A cartridge in a cold head's crankcase guides a poppet that admits helium to the cylinder 72 times a minute.

Depths are from the crankcase's top:

- Bore 14 mm, with a counterbore 17 x 2 mm. A cover above holds down whatever fills the counterbore's rim.
- Supply gas, up to 24 bar, enters at 16.5 mm from one side, into a recess round the bore. Cylinder gas (7 to 24 bar) is above, return gas (7 bar) below. O-rings 11.5 x 1.5 part them at 7 and 25 mm.
- Stem: hardened steel, 6.95 mm, thinned to 4.6 mm from 0.5 to 20 mm. Its sliding seal, at 25 mm, goes in from above. Its head has a cone of 42 degrees to the axis.
- Supply pressure must not lift the poppet.
- A spring, 10 mm outside, pushes up at 40 mm.
- No lubricant; 15,000 hours.
- 400 a year.

Guide and seat are one piece of PEEK: the steel stem slides dry in it, and the poppet beds into it. Turned and reamed, the 7 mm bore leaves the stem 0.05 mm.

The seat is a 45 degree cone, 0.5 mm wide. The poppet's cone is steeper, so it touches at the bore's edge. It then seals at 7 mm, the same size as the sliding seal, and supply pressure cancels out.

Gas arrives from one side, so the outside is cut to 11 mm between the O-rings. It flows round this waist into two 4.5 mm cross holes, whichever way the body is turned. Inside, the bore widens to 8 mm there with 20 degree flanks, so the stem's seal passes the holes without touching their edges.

The O-ring grooves are 11.6 mm across at the bottom, which squeezes the 1.5 mm cord to 1.2 mm.

A 16.8 mm collar, 2 mm thick, sets the height. Cylinder gas pushes down with 154 mm² × 1.7 MPa = 262 N, about 3 MPa of shear at the collar's root. The lower end, at 40 mm, carries the spring.

CAD program (OpenSCAD, mm):

```openscad
// Inlet valve body.

$fn = 96;

LEAD_ANGLE = 20;  // lead-ins for the valves' O-rings, ISO 3601-2, their edges blended
BASE_Z = 164;
TOP_Z = BASE_Z + 3;
SUPPLY_Z = 150.5;
VALVE_D = 14;
VALVE_L = 40;
COLLAR_D = 17;
COLLAR_T = 2;
STEM_D = 7;
VALVE_PORT = 4.5;
UPPER_SEAL = -7;
LOWER_SEAL = -25;
VALVE_FIT = VALVE_D - 0.06;
VALVE_TOP = [
    [11, -12],
    [VALVE_FIT, UPPER_SEAL - 1],
    [11.6, UPPER_SEAL + 1],
    [VALVE_FIT, -COLLAR_T],
    [COLLAR_D - 0.2, 0]
];
VALVE_WAIST = SUPPLY_Z - TOP_Z;
UNDERCUT_W = 7;
UNDERCUT = 1;
SEAT_W = 0.5;  // the poppet's cone is 3 degrees steeper and seals at the bore, so the supply pressure cannot lift it
CHAMFER = 0.5;

// A turned outline [[diameter, z], ...] from z through lands [diameter, up to].
function steps(z, lands) = [
    for (i = [0 : len(lands) - 1])
        each [[lands[i][0], i == 0 ? z : lands[i - 1][1]], lands[i]]
];

// The cone that takes an O-ring down into a bore d, from a mouth at z that is wider by over.
function lead_in(d, z, over) = [[d, z - over / 2 / tan(LEAD_ANGLE)], [d + over, z]];

// A recess in a bore d, with a lead-in at either end.
function undercut(d, middle) =
    let (flank = lead_in(d, middle - UNDERCUT_W / 2, UNDERCUT))
    concat(flank, [for (i = [1 : -1 : 0]) [flank[i][0], 2 * middle - flank[i][1]]]);

VALVE_BORE = concat(
    [[STEM_D, -VALVE_L]],
    undercut(STEM_D, VALVE_WAIST),
    [[STEM_D, -SEAT_W], [STEM_D + 2 * SEAT_W, 0]]
);
INLET_BODY = concat(
    [[VALVE_FIT - 2 * CHAMFER, -VALVE_L]],
    steps(-VALVE_L + CHAMFER, concat(
        [[VALVE_FIT, LOWER_SEAL - 1], [11.6, LOWER_SEAL + 1], [VALVE_FIT, -21]],
        VALVE_TOP
    ))
);

module turned(outside, inside) {
    outline = concat(outside, [for (i = [len(inside) - 1 : -1 : 0]) inside[i]]);
    rotate_extrude()
        polygon([for (p = outline) [p[0] / 2, p[1]]]);
}

difference() {
    turned(INLET_BODY, VALVE_BORE);
    translate([0, 0, VALVE_WAIST])
        rotate([0, 90, 0])
            cylinder(d = VALVE_PORT, h = 2 * VALVE_D, center = true);
}
```
